We need 20 a year of the piece that holds a wheel's gearmotor to the chassis wall and lets the belt be tensioned. Datum: the motor's nominal axis on the wall's outer face, x along the belt.

The gearhead comes through the wall from inside, by an opening 41 × 37. It has a pilot of 18, 2 high, and four M3 threads on a circle of 26, at 45°. The wall has M4 threads at x ±29, y ±15. The motor must move 2 either way along x.

Outside the wall, a pulley flange 42 across starts 6 from the wall, and the belt's edge runs 8 from it, with its teeth passing over the M4 screws. The wall ends 29 below the axis; the next motor's axis is 120 away.

Peak torque is 2 N m on a pulley of 19 pitch radius. The motor weighs 0.54 kg. Dry, indoors.

A flat plate on the wall's outer face does the job, with the gearhead drawn against its back. It is laser-cut from 5052 aluminium and tumbled; nothing is bent or tapped.

Thickness is set by the belt. At 3 mm, an M4 cap head ends 7 from the wall and clears the belt's edge by 1. A 5 mm plate would raise the head to 9, into the way of the belt's teeth. The M3 screws lie under the pulley's flange and need button heads: 1.65 high, they end 4.65 from the wall and clear the flange by 1.35. M3 cap heads would end at 6 and touch it.

Four slots, 4 between centres, give the 2 mm of travel each way. The outline of 78 × 46 leaves 5.75 of metal outside every slot and covers the wall's opening.

A central hole of 18.3 takes the pilot, so the pilot and not the screws centres the motor. At peak torque each M3 screw carries 2 / (4 × 0.013) = 38 N, and the belt pulls with 2 / 0.019 = 105 N. Both are small for this plate.

The model, in CadQuery:

```python
"""Motor plate. Its slots set the belt's tension."""

import math
import cadquery as cq


def ring(count, across, start=45):
    """Points evenly spaced on a circle."""
    return [(across / 2 * math.cos(math.radians(start + 360 * k / count)), across / 2 * math.sin(math.radians(start + 360 * k / count))) for k in range(count)]


def corners(wide, high, x=0, y=0):
    """The four corners of a hole pattern."""
    return [(x + i * wide / 2, y + j * high / 2) for i in (-1, 1) for j in (-1, 1)]


MIDDLE = [(0, 0)]
CLEAR = {3: 3.4, 4: 4.5, 5: 5.5, 6: 6.6}  # ISO 273 medium
MOTOR_PILOT = 18
MOTOR_SCREWS = ring(4, 26)
MOTOR_PLATE = (78, 46)
MOTOR_PLATE_T = 3
MOTOR_PLATE_SCREWS = corners(58, 30)
TENSION = 4


def plate(size, thick, corner=3):
    return (
        cq.Workplane("XY")
        .box(*size, thick, centered=(True, True, False))
        .edges("|Z")
        .fillet(corner)
    )


mount = (
    plate(MOTOR_PLATE, MOTOR_PLATE_T)
    .faces(">Z")
    .workplane(origin=(0, 0, MOTOR_PLATE_T))
    .pushPoints(MOTOR_PLATE_SCREWS)
    .slot2D(TENSION + CLEAR[4], CLEAR[4])
    .cutThruAll()
    .pushPoints(MIDDLE)
    .hole(MOTOR_PILOT + 0.3)
    .pushPoints(MOTOR_SCREWS)
    .hole(CLEAR[3])
)

result = mount
```
